A servo winds a 0.8 mm steel rope that steers a robot arm. Design the spool; we need 15 a year. The datum is the face of the servo's horn, on its axis.

- The horn is a 20 mm disc with M3 threads on a 14 mm circle. In its middle stands a screw head, 5.5 mm across and 3 mm high.
- The rope leaves for an eye 13.2 mm out from the horn's face and 37 mm to the side of the axis.
- The rope's end carries a crimped sleeve, 3.2 mm across and 8 mm long. The rope must be threaded with the spool in place.
- A fixed collar of 25 mm bore surrounds the winding. The rope must not slip between collar and spool.
- Keep within 20 mm of the horn's face.

The servo makes six turns and is rated 0.7 N m. The rope pulls up to 48 N and needs about 350 mm of travel.

Travel and torque bracket the drum. 350 mm in six turns needs a winding diameter of at least 18.6 mm, and 48 N against 0.7 N m allows 29 mm. I choose a 20 mm drum: six turns wind 392 mm, and the pull takes 0.5 N m.

The drum lies 7.4 to 14.4 mm from the horn, over the eye. From the rope's hole on, the 350 mm of travel make 5.4 turns, which side by side would take 4.7 of the remaining 5 mm. They won't all lie so: the hole is 3.8 mm short of the eye, so the rope runs off at 6°, where a smooth drum allows about 1.5°, and it gathers over the eye. The last turns climb onto a second layer. That reaches 11.6 mm from the axis, inside the cheeks' 12 mm, and the pull there takes 0.54 N m, still below 0.7. Each turn of it winds up to 8% more rope, which the steering must allow for. Nothing holds the heap to two layers, though: a third would reach 12.4 mm, past the cheeks, and could jam in the collar. So wind the first spool full under 48 N and look. If a third layer forms, the drum must shrink to 19 mm: three layers then reach 11.9 mm, and six turns still wind 373 mm. Cheeks of 24 mm leave 0.5 mm to the collar, less than the rope's thickness.

The rope goes straight across the drum through a 1.5 mm hole, and its sleeve sinks into a 3.6 mm pocket below the winding. Two through holes take M3 screws into the horn, and a 5.8 mm bore clears the screw head.

It is printed solid in PETG, standing on the horn face. The outer cheek rises at 45°, so it needs no support.

CAD program (CadQuery, mm):

```python
"""Long spool."""

import cadquery as cq

CLEAR_M3 = 3.4
HORN_PCD = 14
DRUM_D, SPOOL_D, SPOOL_L, SPOOL_PILOT, LONG_HUB = 20, 24, 12, 5.8, 5
DRUM_FROM = 2.4
DRUM_TO = 9.4
ROPE_HOLE, ROPE_HOLE_Y, ROPE_HOLE_Z, POCKET_D, POCKET_FLOOR = 1.5, 6.5, 4.4, 3.6, -3.5  # the rope's end sleeve sinks into the drum


def turned(outline):
    """A half section (radius, z), ready to be revolved about Z."""
    return cq.Workplane("XZ").polyline(outline).close()


hub = LONG_HUB

drum, cheek = DRUM_D / 2, SPOOL_D / 2
part = turned([(SPOOL_PILOT / 2 + 0.4, 0), (cheek, 0), (cheek, hub + DRUM_FROM), (drum, hub + DRUM_FROM), (drum, hub + DRUM_TO),
               (cheek, hub + DRUM_TO + cheek - drum), (cheek, hub + SPOOL_L), (SPOOL_PILOT / 2, hub + SPOOL_L), (SPOOL_PILOT / 2, 0.4)]
              ).revolve(360, (0, 0, 0), (0, 1, 0))

horn_holes = (
    cq.Workplane("XY")
    .pushPoints([(HORN_PCD / 2, 0), (-HORN_PCD / 2, 0)])
    .circle(CLEAR_M3 / 2)
    .extrude(hub + SPOOL_L)
)

rope = cq.Workplane("YZ", origin=(POCKET_FLOOR, ROPE_HOLE_Y, hub + ROPE_HOLE_Z))
pocket = rope.circle(POCKET_D / 2).extrude(SPOOL_D, combine=False)
rope_hole = rope.circle(ROPE_HOLE / 2).extrude(-cheek, combine=False)

result = part.cut(horn_holes).cut(pocket).cut(rope_hole)
```
